- Holds the upright intermediate shaft of a two-stage belt drive; the shaft hangs down through the mounting plate.
- Datum: the plate's top face and the shaft's axis.
- Plate: 3 mm thick, with a 20 mm hole on the axis and three 4.5 mm holes on radius 15.5 mm, at 60, 180 and 300°. Screws come from below.
- Bearings: two flanged ball bearings, 8 × 16 × 5 mm, flange 18 × 1 mm.
- Belt pulls at peak, without pretension: 140 N at 25 mm below the plate's top, 47 N at 14 mm below.
- Room above the plate: 60 mm across, 40 mm high.
- Dry, closed base of a laboratory instrument; 500 a year.

Both belts pull below the plate, so the bearings need distance between them. I make the housing 26 mm high. The bearings' flanges lie against its two end faces, which puts the bearing centres 23 mm apart. If both belts pull the same way, the moment about the lower bearing is 140 × 26.5 + 47 × 15.5 = 4.4 N m; the upper bearing takes 190 N and the lower one 380 N.

Because the flanges locate the bearings, the bore needs no shoulders. It runs straight through at 16.02 mm and both seats are bored in one cut, so they are in line. The 0.02 mm of play is for retaining compound; a press fit would tighten such thin rings.

The part is turned from 6061-T6. The body is 24 mm across, 4 mm of wall. A 40 × 6 mm flange has three M4 threads, so the screws need no nuts inside the base.

The model, in CadQuery:

```python
"""Countershaft housing."""

import cadquery as cq

LEAD_IN = 0.4
BOND = 0.02

COUNTER_HOUSING_H = 26
COUNTER_FLANGE = (40, 6)
COUNTER_SCREWS = (15.5, 3, 60)
COUNTER_BEARING = (8, 16, 5, 10.4)

bore, (flange, thickness) = (COUNTER_BEARING[1] + BOND) / 2, COUNTER_FLANGE
screw_radius, screw_count, screw_first = COUNTER_SCREWS

housing = (
    cq.Workplane("XY")
    .circle(flange / 2)
    .extrude(thickness)
    .faces(">Z")
    .workplane()
    .circle(12)
    .extrude(COUNTER_HOUSING_H - thickness)
    .faces(">Z")
    .workplane()
    .hole(2 * bore)
)
housing = housing.edges(cq.selectors.RadiusNthSelector(0)).chamfer(LEAD_IN)
housing = housing.edges(cq.selectors.RadiusNthSelector(-1)).chamfer(0.5)
housing = housing.faces(">Z").edges(cq.selectors.RadiusNthSelector(-1)).chamfer(0.5)

result = (
    housing.faces(">Z")
    .workplane(origin=(0, 0, COUNTER_HOUSING_H))
    .polarArray(screw_radius, screw_first, 360, screw_count)
    .hole(4)
)
```
